A small speed valve screws into the side of an air gripper; this is its housing, which carries the adjusting needle. Datum: the gripper's face, z outward.
- Gripper: M6 x 0.75 thread from z = -1.3 to -8.2, with a recess 6.2 mm across and 1.3 deep at its mouth for a 4.5 x 1 mm O-ring.
- Needle: M2.5 thread. Its 3.4 mm collar must stop at z = -2.1 on the way out. Its 2 x 1 mm O-ring slides between z = -2.7 and -6.03.
- A lock nut M2.5 tightens against the outer end.
- A switch groove begins 4.9 mm from the axis and must stay clear, whatever angle the housing ends at.
- Proof pressure 1.05 MPa.
- 20,000 a year.

Two small threads and a seal bore on one axis suit free-cutting brass, turned in one chucking; the hexagon is milled and the part nickel plated.

The seal bore is 3.5 mm and opens from the inner end, so the needle goes in from there. It ends at z = -2.1, where only the M2.5 thread continues. The collar meets that step, and the needle cannot be screwed out under pressure. A tapered mouth leads the needle's O-ring in, and the straight part runs to z = -6.2, past the ring's deepest position.

Under the head a neck of 4.7 mm leaves 0.75 mm in the recess for the 1 mm cord. It lies beside the narrow thread and not the wide bore, so 1.1 mm of wall remains. The hexagon is 7 mm across flats and 2 high; its corners reach 4 mm from the axis, short of the groove.

The part in build123d (millimetres):

```python
"""Valve housing."""

from math import radians, tan
from build123d import *

M2_5 = (2.5, 0.45, 2.05)
M6_FINE = (6, 0.75, 5.2)
EDGE = 0.3  # broken edges, countersinks and lead-ins
VALVE_GLAND_D = 6.2
VALVE_GLAND_W = 1.3
HEX_AF = 7
HEX_H = 2
SHANK_L = 7
SHANK_EDGE = 0.5
VALVE_NECK_D = 4.7
NEEDLE_BORE, NEEDLE_BORE_Z, NEEDLE_LEAD = 3.5, -2.1, 0.8
HANGING = (Align.CENTER, Align.CENTER, Align.MAX)


def half_section(points):
    """The half section of a round piece, from (radius, z) corners."""
    with BuildSketch(Plane.XZ) as section:
        Polygon(*points, align=None)
    return section.sketch


def groove(root_d, mouth_d, z, width):
    """The section of a ring groove that starts at z."""
    with BuildSketch(Plane.XZ) as section:
        with Locations(((root_d + mouth_d) / 4, z + width / 2)):
            Rectangle(abs(mouth_d - root_d) / 2, width)
    return section.sketch


def hexagon_outline(af, height):
    """The turned outline that chamfers a hexagon's corners at 30 degrees."""
    flat, corner = af / 2 - 0.05, 0.6 * af
    drop = (corner - flat) * tan(radians(30))
    return [(flat, 0), (corner, drop), (corner, height - drop), (flat, height)]


def hexagon(af, height):
    with BuildPart() as part:
        with BuildSketch():
            RegularPolygon(af / 2, 6, major_radius=False)
        extrude(amount=height)
        revolve(half_section([(0, 0), *hexagon_outline(af, height), (0, height)]), Axis.Z, mode=Mode.INTERSECT)
    return part.part


def housing_bore():
    """The bore in which the needle's O-ring slides, from its lead-in outward."""
    bore = NEEDLE_BORE / 2
    return [(bore + EDGE, -SHANK_L), (bore, NEEDLE_LEAD - SHANK_L), (bore, NEEDLE_BORE_Z)]


with BuildPart() as housing:
    add(hexagon(HEX_AF, HEX_H))
    Cylinder(M6_FINE[0] / 2, SHANK_L, align=HANGING)
    chamfer(housing.edges().group_by(Axis.Z)[0], SHANK_EDGE)
    revolve(groove(VALVE_NECK_D, VALVE_GLAND_D, -VALVE_GLAND_W, VALVE_GLAND_W), Axis.Z, mode=Mode.SUBTRACT)
    Hole(M2_5[0] / 2)
    revolve(half_section([(0, -SHANK_L), *housing_bore(), (0, NEEDLE_BORE_Z)]), Axis.Z, mode=Mode.SUBTRACT)

result = housing.part
```
